A trailing squeegee swings about an upright axis under our scrubber and must be stopped at 35 degrees each way. Its yoke has a tail that points forward from the axis: a flat bar 40 mm wide and 4.76 thick that ends 66 mm from the axis, its underside 194 mm above the floor.

The stops hang from the base plate, whose underside is at 215 mm. The plate is 4.76 thick and has a 12.3 mm hole for each stop, 50.4 mm to the side of the swing axis and 19.7 ahead of it. The tail's edge should meet the stop squarely at 35 degrees, 45 mm from the axis. The yoke's two front corners, 45.5 mm from the axis and 194 mm high at their tops, swing past below the stops and must clear them.

If a wing tip catches, 362 mm out, the robot can pull with 500 N before its tyres slip. Expect splashes. Two per robot, 100 a year.

At 35 degrees the hole's centre lies 30 mm from the tail's centre line. Half the tail is 20, so a round stop needs a radius of 10. I turn it from 20 mm S235 bar, and being round it needs no setting when it is welded in. It is then painted with the frame against the splashes; where the tail strikes, the paint will need touching up.

A 12 mm spigot, 4 long and chamfered, locates it in the plate. The body hangs 20 mm down to a height of 195 and so meets 3.8 mm of the tail's edge. It can't be longer, as the yoke's corners pass 1 mm below it.

A snag gives 500 x 362 / 45 = 4.0 kN at the stop. About 18 mm below the plate, that bends the pin by 73 N m: 93 MPa, well under the 225 MPa at which bar of this thickness yields. The contact itself is short, and a hard snag will press a small flat into the pin. It still stops the tail.

The part in CadQuery (millimetres):

```python
"""Swing stop. z = 0 is the base plate's underside; the spigot points up."""

import cadquery as cq

LEAD_IN = 0.5
SWING_STOP_D = 20
SWING_STOP_H = 20
SWING_STOP_SPIGOT = 12

result = (
    cq.Workplane("XY")
    .circle(SWING_STOP_D / 2)
    .extrude(-SWING_STOP_H)
    .union(
        cq.Workplane("XY")
        .circle(SWING_STOP_SPIGOT / 2)
        .extrude(4)
        .faces(">Z")
        .chamfer(LEAD_IN)
    )
)
```
